The rod carries an actuator's force from its nut carrier to the joint at its tip: up to 3,250 N, push or pull. Datum: its seat in the carrier, z toward the tip.

- Carrier: M18 × 1 internal thread from z = 2 to 11.
- Screw: it enters the rod from below, 12 mm thick. Its tip carries a 12.8 mm plastic bush that runs inside the rod, and reaches z = 143 at the most.
- Guide: a plain 18 mm bush spans z = 82.5 to 97.5 at mid-stroke, with a rubber wiper up to z = 103. The stroke is ±62 mm.
- Tip: a clamp plate rests on the rod's end at z = 192.5. A stud with M10 × 1.25 thread enters 16 mm and is tightened to 20 N m.

The rod is exposed to indoor air and dust. 72 a year.

An exposed rod that slides through a wiper must not rust, so it is 303 stainless, turned, and ground to 17.97 mm from behind the thread to the tip.

A 13 mm bore, 146 mm deep, swallows the screw's tip with 3 mm to spare and leaves 0.1 mm all round its bush. The weakest section is the relief behind the M18 thread, 16.4 mm over the bore: 3,250 N on 78 mm² is 41 MPa.

The thread is 12 mm long, with a 2 mm relief, so the plain surface begins at z = 14. At the end of the stroke the bush comes down to 20.5, and so never meets the thread.

The tip stays solid. Its M10 × 1.25 thread is 19 mm deep for a stud that enters 16. Two flats, 15 across and 15 long, hold the rod while the stud is tightened. They start at 177.5, beyond the wiper's highest reach of 165.

CAD program (build123d, mm):

```python
"""Thrust rod."""

from math import radians, tan
from build123d import *

S_CLAMP = 494
RUN = 0.03  # off each running shaft
PITCH = {2: 0.4, 2.5: 0.45, 3: 0.5, 4: 0.7, 5: 0.8, 6: 1, 10: 1.5}  # ISO 261 coarse
DRILL_POINT = 140
FINE = 1
NUT_L = 28
NUT_NOSE_L = 8.5
S_NUT = 260
CARRIER_WEB = 2.5
RELIEF_L = 2
S_ROD = S_NUT + NUT_L + NUT_NOSE_L + 0.5 + RELIEF_L + CARRIER_WEB
ROD_D, ROD_BORE, ROD_BORE_L, ROD_THREAD_L, ROD_FLATS, ROD_FLATS_L = 18, 13, 146, 12, 15, 15
TIP_THREAD, TIP_PITCH, TIP_TAP = 10, 1.25, 19  # rod end of ISO 15552, size 32
Z = Vector(0, 0, 1)
DOWN = (Align.CENTER, Align.CENTER, Align.MAX)


def facing(points, normal):
    """Places on a face, z pointing out of it."""
    return [Plane(p, z_dir=normal).location for p in points]


def on_face(points, normal):
    return Locations(*facing(points, normal))


def bore(d, depth, lead=0):
    """A flat-bottomed hole, with a lead-in if asked."""
    Cylinder(d / 2, depth, align=DOWN, mode=Mode.SUBTRACT)
    if lead:
        Cone(d / 2, d / 2 + lead, lead, align=DOWN, mode=Mode.SUBTRACT)


def drilled(d, depth):
    bore(d, depth)
    with Locations((0, 0, -depth)):
        Cone(0, d / 2, d / 2 / tan(radians(DRILL_POINT / 2)), align=DOWN, mode=Mode.SUBTRACT)


def tapped(d, depth, pitch=None):
    """A blind thread at its major diameter, drilled two pitches deeper."""
    pitch = pitch or PITCH[d]
    drilled(d - pitch, depth + 2 * pitch)
    bore(d, depth)


def half_section(points):
    """The section of a turned piece, from diameters and heights."""
    with BuildSketch(Plane.XZ) as section:
        Polygon(*[(d / 2, z) for d, z in points], align=None)
    return section.sketch


ROD_L = S_CLAMP - S_ROD

outer, root = ROD_D - RUN, ROD_D - 1.6 * FINE
with BuildPart() as rod:
    revolve(half_section([(0, 0), (root, 0), (ROD_D, 0.8), (ROD_D, ROD_THREAD_L), (root, ROD_THREAD_L), (root, ROD_THREAD_L + RELIEF_L), (outer, ROD_THREAD_L + RELIEF_L),
                          (outer, ROD_L - 2), (outer - 1.4, ROD_L), (0, ROD_L)]), Axis.Z)
    with on_face([(0, 0, 0)], -Z):
        drilled(ROD_BORE, ROD_BORE_L)
    with Locations((0, 0, ROD_L)):
        tapped(TIP_THREAD, TIP_TAP, TIP_PITCH)
        with GridLocations(ROD_FLATS + ROD_D, 0, 2, 1):
            Box(ROD_D, ROD_D, ROD_FLATS_L, align=DOWN, mode=Mode.SUBTRACT)

result = rod.part
```
